- The piece that a cam lobe presses to raise a finger, and slips off to let it drop.
- Datum: the lever's pivot; distances run rearward from it.
- Lever: 2.5 mm sheet on edge. It offers a ledge 6.5 mm above the pivot, from 14 to 27 mm, and a tenon 3 mm long and 2.5 mm high centred at 21 mm. A step in the lever closes the front at 13.9 mm.
- Lobes: 4 mm wide, middle up to 3 mm to one side of the lever. They land 16 to 25 mm from the pivot and reach the top of the lift at 24 to 32 mm. The finger must come free soon after.
- Camshaft: 36 mm behind the pivot and 21 mm above it.
- Loads: about 6 N from a lobe landing while a finger is held; 21 N upward at the rear end when the piece is lifted by a fingertip.
- Greased, indoors. 100 a year.

The width follows from the lobe: 3 mm off-centre plus half its 4 mm width reaches 5 mm, so I make the tail 12 mm wide and keep 1 mm beyond it. The length follows from the drop. The latest top of lift is at 32 mm, so the tail ends at 34 with a square edge. Longer, it would ride down the lobe and the finger would settle without a tap. Where the top comes as early as 24 mm, the finger still sinks a few degrees on the lobe before it drops, which I accept to keep all four tails alike.

It is a flat laser blank of 2.5 mm S355, as thick as the tenon is high, so the top can be ground flush after welding. The mortise is 3.2 × 2.7 mm, 0.2 mm over the tenon each way, and places the tail by itself. From 20 mm forward it narrows to 5 mm with rounded shoulders, so the lobe that lands at 16 mm bears at first on only part of its width. Past the ledge it stands free for 7 mm: 21 N × 7 mm / 12.5 mm³ = 12 MPa.

The model, in CadQuery:

```python
"""Tail. x = 0 is the lever's pivot; z = 0 is the tail's underside, 6.5 mm above the pivot."""

import cadquery as cq

SHEET = 2.5
TAIL_FRONT = 14
TAIL_W = 12
TAIL_NOSE_W, SHOULDER_L, SHOULDER_R = 5, 6, 5
TAIL_END = 34  # cut short just behind the top of the lift, so that the lobe slips off and the finger drops
TENON_AT, TENON_L, TENON_PLAY = 21, 3, 0.2


def tail():
    """The flat that a cam presses, measured from the pivot: round shoulders, the mortise, and a square end to slip off."""
    half = [(TAIL_FRONT, TAIL_NOSE_W / 2), (TAIL_FRONT + SHOULDER_L, TAIL_W / 2), (TAIL_END, TAIL_W / 2)]
    blank = (
        cq.Workplane("XY")
        .polyline([(x, -y) for x, y in half] + half[::-1])
        .close()
        .extrude(SHEET)
        .edges("|Z and (not <X) and (not >X)")
        .fillet(SHOULDER_R)
    )
    mortise = (
        cq.Workplane("XY")
        .center(TENON_AT, 0)
        .rect(TENON_L + TENON_PLAY, SHEET + TENON_PLAY)
        .extrude(SHEET)
    )
    return blank.cut(mortise)


result = tail()
```
